The flight cell of a toy quadcopter sits in a bay in its belly. Design the door: 200,000 a year, opened by a thumb without tools, and never lost.

Origin: middle of the bay's mouth, at its outer rim. y points to the hinge, z into the bay.

- Mouth: 27.2 × 61.2 mm. The door may not stand out past the rim except where the thumb needs it.
- Hinge pin: 1.5 mm diameter, along x at y = 28.4, z = 1.9, held in the bay's side walls.
- Rear wall at y = -30.6: a window 10 mm wide, from z = 2 to 5.
- Front wall at y = 30.6: cut back on a slope, up to z = 3.2 at its inner face, to clear the opening door. Two ribs outside it, at x = ±11.5, stop the door; their sloped ends meet the rim's level at y = 35.5.
- Cell: rests on the door at z = 1.5, pressed down by foam with 3 N. It warms in use.
- Plugs come within 7 mm of the rear wall, and leads cross above z = 10.4.

The door should swing at least 120° and open at under 5 N.

A moulded ABS plate, 1.5 mm thick at the hinge, covers the mouth up to the hinge pin, with 0.3 mm at each side, and carries the cell at the right height. Three slots, 22 × 2.4 mm, let heat out. Two knuckles, 7 mm wide, turn on the pin with 0.2 mm of play, so the door stays on the craft. It swings to 2 × atan(7.1 / 1.9) = 150°, where its outer face lies on the ribs outside the front wall.

The catch needs a soft spring in little length. A straight finger from plate to window would be only about 1 mm long and too stiff. The spring is therefore a U, 0.9 mm thick and 9 mm wide. It rises to z = 10.3, just under the leads, and comes back down past the window. It ends 4.2 mm from the rear wall, clear of the plugs at 7 mm.

The catch reaches 0.8 mm into the window with a square lower face, so the foam's push cannot cam it out. But that face sits 0.4 mm above the window's edge, to let the catch snap in, so the foam pushes the door's rear end 0.4 mm outward. With a flat outer face that end would stand 0.4 mm out past the rim, which the brief forbids. The plate's outer face therefore slopes in, from nothing at the hinge to 0.4 mm at the rear end, which leaves the plate 1.1 mm thick there. The spring's foot is shortened by the same 0.4 mm. A hooked tab stands 4 mm below the rim for the thumb. Release is estimated at about 2 N, still to be tested.

The model, in CadQuery:

```python
"""Battery door."""

import cadquery as cq

BAY_W, BAY_L, BAY_H, BAY_ROOF = 27, 61, 10.5, -8.9
DOOR_T, DOOR_GAP = 1.5, 0.2
DOOR_Z = BAY_ROOF - BAY_H
BAY_RIM = DOOR_Z - DOOR_T
KNUCKLE_D = 3.8
KNUCKLE_W = 7
PIN_D = 1.5
PIN_Y, PIN_Z = BAY_L / 2 - KNUCKLE_D / 2 - DOOR_GAP, BAY_RIM + KNUCKLE_D / 2
DOOR_VENTS = (-8, 0, 8)
LATCH_W = 9
LATCH_H = 10.3
LATCH_D = 3.9
LATCH_T = 0.9
LATCH_BARB = 0.9
LATCH_Z = BAY_RIM + 2
LATCH_BEND = 0.7
LATCH_PLAY = 0.4
TAB_L = 4
TAB_HOOK = 1


def outline(corners):
    """A polygon from (x, y, radius) corners."""
    points = [c[:2] for c in corners]
    s = cq.Sketch().polygon([*points, points[0]])
    for x, y, radius in corners:
        if radius:
            s = s.reset().vertices(cq.selectors.NearestToPointSelector((x, y, 0))).fillet(radius)
    return s.reset()


def make_battery_door():
    """Hinged at the +y end; a U-shaped spring carries the catch and the hooked thumb tab.
    Here z = 0 lies 20.9 mm inside the bay's rim: add 20.9 to get the brief's z."""
    wall_y = -BAY_L / 2 + DOOR_GAP
    top, t, catch, root, tab = BAY_RIM + LATCH_H, LATCH_T, LATCH_Z + LATCH_PLAY, wall_y + LATCH_D, BAY_RIM - TAB_L
    width = BAY_W - 2 * DOOR_GAP

    rear = cq.Workplane("XY", origin=(0, wall_y, BAY_RIM))
    door = (
        rear.box(width, PIN_Y - PIN_D / 2 - 0.4 - wall_y, DOOR_T, centered=(True, False, False))
        .edges("|Z and <Y")
        .fillet(1)
        .cut(rear.box(LATCH_W + 2, root - t + 0.1 - wall_y, DOOR_T, centered=(True, False, False)))
    )

    # Slots that let the cell's heat out
    vents = (
        cq.Workplane("XY", origin=(0, 0, BAY_RIM))
        .pushPoints([(x, -2) for x in DOOR_VENTS])
        .slot2D(22, 2.4, 90)
        .extrude(DOOR_T)
    )
    door = door.cut(vents)

    # The outer face slopes in by the catch's play, as the foam pushes the rear end out by that much
    slope = (
        cq.Workplane("YZ")
        .polyline([(PIN_Y, BAY_RIM), (wall_y, BAY_RIM + LATCH_PLAY), (wall_y, BAY_RIM)])
        .close()
        .extrude(BAY_W, both=True)
    )
    door = door.cut(slope)

    r = KNUCKLE_D / 2
    knuckle = (
        cq.Workplane("YZ", origin=(0, PIN_Y, PIN_Z))
        .moveTo(-r, 0)
        .lineTo(-r, -r)
        .lineTo(0, -r)
        .threePointArc((r * 0.5**0.5, r * 0.5**0.5), (-r, 0))
        .close()
        .moveTo(0, 0)
        .circle(PIN_D / 2 + 0.1)
        .extrude(KNUCKLE_W / 2, both=True)
    )
    for side in (1, -1):
        door = door.union(knuckle.translate((side * (width - KNUCKLE_W) / 2, 0, 0)))

    latch = outline([
        (root, BAY_RIM + LATCH_PLAY, 0),
        (root - 0.3, top, LATCH_BEND + t),
        (wall_y + 0.3, top, LATCH_BEND + t),
        (wall_y + 0.22, catch + 2.5, 0),
        (wall_y - DOOR_GAP - LATCH_BARB, catch + 0.4, 0),
        (wall_y - DOOR_GAP - LATCH_BARB, catch, 0),
        (wall_y, catch, 0),
        (wall_y + 0.1, tab + 1.2, 0),
        (wall_y + 0.1 - TAB_HOOK, tab + 1, 0.3),
        (wall_y + 0.1 - TAB_HOOK, tab, 0.3),
        (wall_y + t + 0.1, tab, 0.5),
        (wall_y + t + 0.3, top - t, LATCH_BEND),
        (root - t - 0.3, top - t, LATCH_BEND),
        (root - t, BAY_RIM + LATCH_PLAY, 0),
    ])
    return door.union(cq.Workplane("YZ").placeSketch(latch).extrude(LATCH_W / 2, both=True))


result = make_battery_door()
```
